- Function: vacuum chamber of a carton gripper. It spreads the suction to the cups and carries them, with a 20 kg carton below.
- Datum: centre of the underside.
- Cups: eighteen holders with G1/8 studs, 6 mm long, in three rows of six, 44 mm between rows and 50 mm along them. Each may pull 51 N.
- Lid: 126 × 300 mm, 5 mm thick, on a 1 mm gasket, held by M4 countersunk screws.
- An ejector, 64 × 70 mm and 24 mm deep, hangs from the lid into the chamber, 96 mm from the centre along the length.
- Chamber pressure: 60 kPa below the air outside.
- A plugged M5 port is needed for a test gauge.
- It hangs at the tip of the arm, so every gram costs payload.
- 150 are made a year.

One airtight piece with eighteen cup threads, 150 times a year, is a milling job: a block of 6061-T6, 126 × 300 × 42 mm, in three set-ups.

The floor is 6 mm thick because the studs are 6 mm long. The vacuum bends it little: 0.5 × 0.06 × (102/6)² = 9 MPa.

The chamber is 102 × 276 mm and 36 mm deep, so the ejector hangs in it with room below. That leaves a rim for the gasket and for ten M4 threads, 8 mm deep. Only the rim needs this width. Between 12 and 29 mm height a T-cutter hollows the walls by another 8 mm, down to 4 mm, and takes off about 0.3 kg. The tap holes end 2.9 mm above this hollow, so they do not leak.

The gauge port goes through the thin side wall near one end. Steps 3 mm deep run along the long sides at top and bottom.

The part in CadQuery (millimetres):

```python
"""Gripper body."""

import cadquery as cq

PITCH = {2: 0.4, 3: 0.5, 4: 0.7, 5: 0.8, 6: 1, 8: 1.25, 10: 1.5, 12: 1.75, 16: 2, 20: 2.5}
TAP_DRILL = {3: 2.5, 4: 3.3, 5: 4.2, 6: 5, 8: 6.8, 10: 8.5, 12: 10.2, 16: 14, 20: 17.5}
G18_D = 9.73
GRIPPER = (126, 300)
BODY_H = 42
CHAMBER = (102, 276)
CHAMBER_R = 10
FLOOR_T = 6
LID_THREAD = 8
UNDERCUT, UNDERCUT_Z = 8, (12, 29)  # hollows the walls under the lid's threads
REBATE, TOP_REBATE_H, BOTTOM_REBATE_H = 3, 9, 9
LID_BOLTS = [(x, y) for x in (-55.5, 55.5) for y in (-135, -75, 75, 135)] + [(0, -144), (0, 144)]
CUP_PITCH = (44, 50)
CUP_COUNT = (3, 6)
GAUGE_PORT_Y, GAUGE_PORT_Z = 124, 21


def block(w, h, z0, z1, at=(0, 0), radius=0):
    solid = cq.Workplane("XY", origin=(*at, z0)).rect(w, h).extrude(z1 - z0)
    return solid.edges("|Z").fillet(radius) if radius else solid


def tap(part, points, z, d, depth):
    """Blind threads; the tap drill goes three pitches further."""
    top = cq.Workplane("XY", origin=(0, 0, z))
    part = part.copyWorkplane(top).pushPoints(points).hole(d, depth)
    return part.copyWorkplane(top).pushPoints(points).hole(TAP_DRILL[d], depth + 3 * PITCH[d])


body = (
    block(*GRIPPER, 0, BODY_H)
    .cut(block(*CHAMBER, FLOOR_T, BODY_H, radius=CHAMBER_R))
    .cut(block(CHAMBER[0] + 2 * UNDERCUT, CHAMBER[1] + 2 * UNDERCUT, *UNDERCUT_Z, radius=CHAMBER_R + UNDERCUT))
)
for side in (-1, 1):
    for z0, z1 in ((0, BOTTOM_REBATE_H), (BODY_H - TOP_REBATE_H, BODY_H)):
        body = body.cut(block(2 * REBATE, GRIPPER[1], z0, z1, (side * GRIPPER[0] / 2, 0)))

cup_ports = cq.Workplane("XY").rarray(*CUP_PITCH, *CUP_COUNT).circle(G18_D / 2).extrude(FLOOR_T)
gauge_port = (
    cq.Workplane("YZ", origin=(-GRIPPER[0] / 2, GAUGE_PORT_Y, GAUGE_PORT_Z))
    .circle(5 / 2)
    .extrude((GRIPPER[0] - CHAMBER[0]) / 2 + 1)
)
body = body.cut(cup_ports).cut(gauge_port)
body = tap(body, LID_BOLTS, BODY_H, 4, LID_THREAD)

result = body
```
